The front of a mower's cage has two pairs of vertical tubes, all 34 mm in diameter and in one plane, but not in line. This piece ties them together.

Datum: x = 0 in the tubes' plane, rearward positive; y = 0 on the machine's centre line, right positive; z = 0 at the cutting head's pivot height. The lower tubes stand at y = ±240 and can be joined on their rear side from z = 49 to 78. The upper tubes stand at y = ±198 and end square at z = 119, where they need a seat.

Keep the space from y = 125 to 209 free below z = 90: the head's arm and a belt cowl are there. Behind the piece, a belt guard starts at x = 24.

Each upper tube may press down with 1 kN. Outdoors, with vibration. 300 a year.

The upper tubes need a level seat and the lower ones an upright face, so one folded angle does both. It is laser-cut from 4 mm S235, folded once, and welded into the cage before powder coating.

The upright leg lies against the lower tubes' rear side, from x = 17 to 21, which leaves 3 mm to the belt guard. The top leg reaches forward to x = -24 at z = 119, so each 34 mm tube stands on it and can be welded all round. The fold's 8 mm outer radius begins at x = 13, so under the tube's rear edge, at x = 17, the weld must fill a gap of up to 1.1 mm.

Upper and lower tubes are 42 mm out of line. 1 kN there makes 42 N m, and the ear that meets the left lower tube is 29 mm high, which gives 75 MPa. A notch from y = 118.5 to 212, up to z = 94, clears arm and cowl. On the right it leaves a neck of only about 8 mm between bridge and ear, which would yield if it took 1 kN alone; a load test must show that the cage shares it. Three 12 × 5 mm slots lie left of the middle.

CAD program (CadQuery, mm):

```python
"""Brow plate. z is counted from the ground: 376 here is the brief's z = 0."""

import cadquery as cq

END_FLOAT = 0.5
COLLAR_T = 25
BUSH = (80, 88, 3)
WEB_Y = 100
MID_ARM_T = 8
MID_ARM_Y = WEB_Y + COLLAR_T + BUSH[2] + END_FLOAT + MID_ARM_T / 2
CAGE_TUBE = (34, 2)
POST_Y = 240
UPPER_POST_Y = 198
BROW_Z = (425, 495)
BROW_T = 4
BROW_SLOTS, BROW_SLOT, BROW_NOTCH = [(-116 + 24 * k, 477) for k in (-1, 0, 1)], (12, 5), 45


(low, top), back, half = BROW_Z, CAGE_TUBE[0] / 2 + BROW_T, UPPER_POST_Y + 22

# bent top edge, inside radius BROW_T
lip = (
    cq.Workplane("XZ")
    .moveTo(back, top - 12)
    .lineTo(back, top - 2 * BROW_T)
    .tangentArcPoint((back - 2 * BROW_T, top), relative=False)
    .lineTo(-24, top)
    .lineTo(-24, top - BROW_T)
    .lineTo(back - 2 * BROW_T, top - BROW_T)
    .tangentArcPoint((back - BROW_T, top - 2 * BROW_T), relative=False)
    .lineTo(back - BROW_T, top - 12)
    .close()
    .extrude(half, both=True)
)

plate = (
    cq.Workplane("YZ", origin=(back, 0, 0))
    .polyline([
        (-POST_Y - 4, low),
        (MID_ARM_Y - 14, low), (MID_ARM_Y - 14, low + BROW_NOTCH), (half - 8, low + BROW_NOTCH), (half - 8, low),  # notch for arm and cowl
        (POST_Y + 4, low), (POST_Y + 4, low + 26), (half, low + 44), (half, top - 12),
        (-half, top - 12), (-half, low + 44), (-POST_Y - 4, low + 26),
    ])
    .close()
    .extrude(-BROW_T)
    .edges("|X")
    .filter(lambda e: abs(e.Center().z - (low + BROW_NOTCH)) < 0.1)
    .fillet(5)
)

slots = (
    cq.Workplane("YZ", origin=(back, 0, 0))
    .pushPoints(BROW_SLOTS)
    .slot2D(*BROW_SLOT)
    .extrude(-BROW_T)
)

result = lip.union(plate.cut(slots))
```
